We need one flat link that does two jobs in a bolt-together rover model, so that a single tool serves both.

- **Wing brace, four per model:** joins two M4 screws 22.4 mm apart.
- **Front leg, two per model:** hangs from an M4 screw and carries a wheel's M4 axle bolt 24 mm away. A washer 9 mm across lies between the bolt's shoulder and the link.
- As a leg it slopes, with the axle 19.5 mm ahead of the upper screw. Worst load is the model's whole weight, 2.4 N, on that wheel, whose middle runs 4 mm outside the link's mid-thickness.
- All other flat metal in the kit is 0.8 mm thick and laps with this part.
- The kit's fixing pitch is 10 mm; a spare fixing on that pitch is welcome.
- Dry rooms, frequent handling.
- Quantity: 180,000 a year.

Two spacings, 22.4 and 24 mm, have to come from one part, so one end is a slot. Its screw can sit anywhere from 20 to 24 mm from the first hole, which covers the brace; the leg's axle sits at the slot's far end. The slot is 4.3 mm wide, the same clearance as the round holes, and the 9 mm washer bridges it.

A second round hole at 10 mm is the spare fixing.

The strip is 0.8 mm DC01 steel, 9.6 mm wide with round ends, 33.6 mm long overall. As a leg it is loaded on edge: 2.4 x 19.5 = 47 N mm over about 11 mm³ at the upper hole is 4 MPa. The wheel's 4 mm offset adds at most 2.4 x 4/0.57 = 17 MPa flatwise. Strength does not set its size; the common thickness does.

A progressive die pierces holes and slot and parts the strip. It is then tumbled and nickel plated against finger marks.

The model, in FreeCAD:

```python
"""Slotted strip 3."""

import FreeCAD as App
import Part
from FreeCAD import Vector

PITCH = 10
T = 0.8  # every strip, bracket, panel and washer is one layer thick
WIDTH = 9.6
HOLE = 4.3  # clearance for M4
SLOT = 4  # a screw's travel in a strip's slot
holes = 3
slot = SLOT


def slot_prism(x1, x2, width):
    """A slot along x, one layer thick, with its end centres at x1 and x2."""
    r = width / 2
    edges = [
        Part.LineSegment(Vector(x1, -r, 0), Vector(x2, -r, 0)).toShape(),
        Part.Arc(Vector(x2, -r, 0), Vector(x2 + r, 0, 0), Vector(x2, r, 0)).toShape(),
        Part.LineSegment(Vector(x2, r, 0), Vector(x1, r, 0)).toShape(),
        Part.Arc(Vector(x1, r, 0), Vector(x1 - r, 0, 0), Vector(x1, -r, 0)).toShape(),
    ]
    return Part.Face(Part.Wire(edges)).extrude(Vector(0, 0, T))


span = (holes - 1) * PITCH + slot
part = slot_prism(0, span, WIDTH)

# the slot takes the place of the last hole
for i in range(holes - 1):
    part = part.cut(Part.makeCylinder(HOLE / 2, T, Vector(i * PITCH, 0, 0)))
part = part.cut(slot_prism(span - slot, span, HOLE))

result = part
Part.show(result)
```
